One of two springs that drive a snap mouse trap's striker, this one sits on the far half of a 2 mm axle, and from the axle's centre, with x forward, y outward and z up, it has the room between y 6 and 18.1 round the axle, under a pedal at z 7.7, and a deck at z -4.1 to stand on, with a cradle between y 14.8 and 17.2 for the coil's outer end, hollowed to a radius of 4.55 mm about a line 2.05 mm above the axle's centre; further back it may reach out to y 27. Behind the axle it lifts a 2 mm wire of the striker's setting loop, which when set passes x -23, z 6.5 at y 19.1, and it must stay hooked there while the loop turns 79 degrees. It should give at least 115 N mm when the loop is 25 degrees from its sprung end and at most 440 N mm when set, stay set for weeks in damp places and last 500 firings; 500,000 of this hand are needed a year.

Torque must last through a long swing, so I want a soft spring with plenty of wind. A coil of 1.3 mm music wire, 7.4 mm mean diameter and 7.5 turns gives 154 N mm a radian. Wound 108 degrees when set, it holds 290 N mm; 25 degrees before the sprung end it still has 145.

The stress when set is 32 × 290 / (π × 1.3³) = 1,345 MPa, or about 1,550 with the curvature factor. That is about 70% of the wire's strength and the reason for so many turns. At a pitch of 1.4 mm they take 11.8 mm of the 12.1 available.

The wire is coiled on a CNC coiler, stress relieved and zinc plated. Within four hours of plating it goes into an oven at about 200 °C for 24 hours, to drive out the hydrogen that could crack so strong a wire while the trap stands set. It is wound so that the load tightens the coil. The program draws the spring as set; it is coiled with 7.2 turns of 7.7 mm mean diameter, and its long leg then stands 108 degrees further up and forward. The short leg runs 16.7 mm back and ends in a foot bent sideways, which lies flat on the deck. The long leg runs 23.5 mm back, passes under the loop's wire and turns up and forward round it as a crook, so it stays hooked.

CAD program (FreeCAD, mm):

```python
"""Far spring, drawn as set, wound 108 degrees from its free shape.

The origin is on the coil's axis, 2.05 mm above the axle's centre.
"""

from math import cos, radians, sin, tan
import FreeCAD as App
import Part
from FreeCAD import Vector

SPRING_D, SPRING_BEND_R, COIL_R, COIL_Y = 1.3, 2.6, 3.7, 6.8
SHORT_LEG_L, SHORT_LEG_DROP, FOOT_L = 16.7, 6.3, 4.2
COIL_PITCH, COIL_TURNS = 1.4, 7.5
LEG_L, LEG_DROP, CROOK_W, CROOK_TILT, CROOK_L, CROOK_RISE = 23.5, 4.8, 5.7, 27, 5.8, 1.2
COIL_ANGLE = COIL_TURNS * 360 + LEG_DROP - SHORT_LEG_DROP
Y = Vector(0, 1, 0)


def bent(*corners, radius):
    """The centre line of a wire through these corners, each bent to the radius."""
    edges = []
    start = corners[0]
    for before, corner, after in zip(corners, corners[1:], corners[2:]):
        way_in, way_out = (corner - before).normalize(), (after - corner).normalize()
        half_turn = way_in.getAngle(way_out) / 2
        setback = radius * tan(half_turn)
        bend_start, bend_end = corner - way_in * setback, corner + way_out * setback
        bend_middle = corner + (way_out - way_in).normalize() * (radius / cos(half_turn) - radius)
        edges.append(Part.makeLine(start, bend_start))
        edges.append(Part.Arc(bend_start, bend_middle, bend_end).toShape())
        start = bend_end
    edges.append(Part.makeLine(start, corners[-1]))
    return edges


def leg(length, drop):
    """The way from the coil to the far end of a leg that drops by this angle."""
    return Vector(-length * cos(radians(drop)), 0, -length * sin(radians(drop)))


def spring_path():
    """From the foot, which lies on the deck, through the coil to the crook under the setting loop."""
    drop, tilt = radians(SHORT_LEG_DROP), radians(CROOK_TILT)
    x_dir = Vector(sin(drop), 0, -cos(drop))
    winding = App.Rotation(x_dir, Y.cross(x_dir), Y, "ZXY")
    helix = Part.makeHelix(COIL_PITCH, COIL_PITCH * COIL_ANGLE / 360, COIL_R, 0, True)
    helix.Placement = App.Placement(Vector(0, COIL_Y, 0), winding)
    coil = helix.Edges[0]
    coil_start, coil_end = coil.Vertexes[0].Point, coil.Vertexes[-1].Point
    heel = coil_start + leg(SHORT_LEG_L, SHORT_LEG_DROP)
    elbow = coil_end + leg(LEG_L, LEG_DROP)
    crook = elbow + Vector(0, CROOK_W * cos(tilt), CROOK_W * sin(tilt))
    tip = crook + Vector(CROOK_L, 0, CROOK_RISE)
    return Part.Wire(
        bent(heel + Y * FOOT_L, heel, coil_start, radius=SPRING_BEND_R)
        + [coil]
        + bent(coil_end, elbow, crook, tip, radius=SPRING_BEND_R)
    )


path = spring_path()
diameter = SPRING_D

foot = path.Edges[0]
profile = Part.Wire(
    Part.makeCircle(diameter / 2, foot.Vertexes[0].Point, foot.tangentAt(foot.FirstParameter))
)
result = path.makePipeShell([profile], True, True)
Part.show(result)
```
